- A small satellite's antenna is shut in by four spring-opened doors. Each turns through 90° on a steel pin, 3 mm thick and 50 mm long. This piece joins the left part of a door to its pin.
- Datum: the pin's axis and middle. The door's inner face lies 2.5 mm from the axis.
- Two M2 countersunk screws come through the 2 mm door, 12 and 24 mm left of the pin's middle and 6.5 mm from the axis. They reach 3 mm past the door.
- A fixed fork holds the pin's middle and reaches 8.8 mm to each side.
- The pin is loose endways, and this piece must keep it from leaving on the left.
- With the door shut, a roll of cloth lies behind it. Keep within 6 mm of the door's inner face.
- Load: a spring torque of 19 N mm on the door. It must turn freely after months in vacuum.
- Eight a year.

The leaf must take a pin, two threads and an end stop in very little depth, because every millimetre inward costs room for the cloth.

I mill it from 7075 and hard anodise it, so that it can't cold-weld to the pin.

- The knuckle has a 2.5 mm radius, so it stands 5 mm in from the door. Its 3.2 mm bore leaves a wall of 0.9 mm.
- The bore is blind: 16.5 mm deep in an 18 mm wide leaf. The pin's end is shut in by 1.5 mm of metal, with no clip or glue. The leaf starts 9 mm from the pin's middle, so the bore ends at 25.5 mm and the 25 mm half pin has 0.5 mm of end play.
- The tail is 9.5 mm long and falls away at 12° to about 3 mm, which gives room back to the roll. At the screws it is still 3.7 mm thick, enough for their 3 mm of thread.

The model, in FreeCAD:

```python
"""Left hinge leaf. Its bore is blind toward +x, or toward -x if hand is -1.
The origin is the leaf's middle on the pin's axis, 18 left of the pin's middle; -x points left, and the door's inner face is at z = -2.5."""

import math
import FreeCAD as App
import Part
from FreeCAD import Vector

DOOR_SCREWS, DOOR_SCREW_RISE = (12, 24), 6.5
KNUCKLE = 2.5  # radius
LEAF_BORE = 3.2
LEAF_BORE_DEPTH = 16.5
LEAF_WIDTH, LEAF_LENGTH, LEAF_SLOPE = 18, 9.5, 12
LEAF_AT = sum(DOOR_SCREWS) / 2


def knuckle_wedge(length, slope, foot):
    """A knuckle with a tail that tapers away along +y, or along -y if length is negative."""
    way, a = math.copysign(1, length), math.radians(slope)
    top = [(length, KNUCKLE / math.cos(a) - abs(length) * math.tan(a)), (way * KNUCKLE * math.sin(a), KNUCKLE * math.cos(a))]
    heel = [(-way * KNUCKLE, 0), (-way * KNUCKLE, -foot)] if foot > KNUCKLE else [(0, -foot)]
    points = [Vector(0, y, z) for y, z in [*heel, (length, -foot), *top]]
    arc = Part.Arc(points[-1], Vector(0, 0, KNUCKLE), points[0])
    return Part.Face(Part.Wire(Part.makePolygon(points).Edges + [arc.toShape()]))


hand = -1

profile = knuckle_wedge(LEAF_LENGTH, LEAF_SLOPE, KNUCKLE)
profile.translate(Vector(-LEAF_WIDTH / 2, 0, 0))
leaf = profile.extrude(Vector(LEAF_WIDTH, 0, 0))

bore = Part.makeCylinder(LEAF_BORE / 2, LEAF_BORE_DEPTH, Vector(-hand * LEAF_WIDTH / 2, 0, 0), Vector(hand, 0, 0))
screws = [
    Part.makeCylinder(2 / 2, 2 * KNUCKLE + 2, Vector(x - LEAF_AT, DOOR_SCREW_RISE, -KNUCKLE - 1))
    for x in DOOR_SCREWS
]

result = leaf.cut([bore, *screws])
Part.show(result)
```
